A drone carries water under nitrogen in a small upright pressure vessel. The vessel is made of two equal shells that meet rim to rim; this is the shell. Heights are from the rim.

- Pressure: 10 bar in use, 15 bar in the proof test.
- Volume: at least 8 litres in each shell.
- At the closed end sits a threaded neck with a 36 mm spigot and a 44 mm flange. The flange's seat is flat, at 170 mm.
- The vessel stands between two rails whose facing sides are 288 mm apart.
- It is filled and emptied many times a day, outdoors.
- It flies, so mass matters.

We need 120 a year.

A round shell with a domed end carries pressure mostly as tension, and spinning makes that form from a flat disc over a simple former. At 120 a year a press tool wouldn't pay. I choose 5052 because it spins and welds well.

The outside is 284 mm across, which leaves 2 mm to each rail. The end has a 260 mm crown and a 45 mm knuckle. This shape is shallower than a hemisphere, so it holds more within the 170 mm: about 8.7 litres.

With a 4 mm wall the cylinder bears 1 MPa × 140 / 4 = 35 MPa at 10 bar. The knuckle is worse, about 44 MPa, and 66 MPa in the proof test. Welded 5052 softens to a yield of about 90 MPa, so the wall can't be much thinner.

The top is flattened over 44 mm for the neck's flange and blended into the crown. A 36.4 mm hole takes the spigot.

CAD program (CadQuery, mm):

```python
"""Vessel half."""

from math import asin, cos, sin, sqrt
import cadquery as cq

VESSEL_R = 142
VESSEL_HALF = 170
VESSEL_WALL = 4
CROWN_R, KNUCKLE_R, CROWN_FLAT, SEAT_BLEND = 260, 45, 22, 12
NECK_SPIGOT = 36
NECK_HOLE = NECK_SPIGOT + 0.4


def head(inset):
    """The torispherical head and its skirt, solid from the axis to the girth seam."""
    seat, crown = asin(CROWN_FLAT / (CROWN_R - SEAT_BLEND)), asin((VESSEL_R - KNUCKLE_R) / (CROWN_R - KNUCKLE_R))
    blend_z = VESSEL_HALF - SEAT_BLEND
    dome_z = blend_z - (CROWN_R - SEAT_BLEND) * cos(seat)
    knuckle_x = VESSEL_R - KNUCKLE_R
    knuckle_z = dome_z + (CROWN_R - KNUCKLE_R) * cos(crown)
    blend_r, dome_r, knuckle_r = SEAT_BLEND - inset, CROWN_R - inset, KNUCKLE_R - inset

    def on_arc(x, z, radius, angle):
        """A point on an arc about (x, z), its angle taken from the vessel's axis."""
        return (x + radius * sin(angle), z + radius * cos(angle))

    knuckle_mid = (crown + asin(1)) / 2
    return (
        cq.Workplane("XZ")
        .lineTo(0, VESSEL_HALF - inset)
        .lineTo(CROWN_FLAT, VESSEL_HALF - inset)
        .threePointArc(
            on_arc(CROWN_FLAT, blend_z, blend_r, seat / 2),
            on_arc(CROWN_FLAT, blend_z, blend_r, seat),
        )
        .threePointArc(
            on_arc(0, dome_z, dome_r, (seat + crown) / 2),
            on_arc(0, dome_z, dome_r, crown),
        )
        .threePointArc(
            on_arc(knuckle_x, knuckle_z, knuckle_r, knuckle_mid),
            (VESSEL_R - inset, knuckle_z),
        )
        .lineTo(VESSEL_R - inset, 0)
        .close()
        .revolve(360, (0, 0), (0, 1))
    )


neck = cq.Workplane("XY").circle(NECK_HOLE / 2).extrude(VESSEL_HALF + 1)

result = head(0).cut(head(VESSEL_WALL)).cut(neck)
```
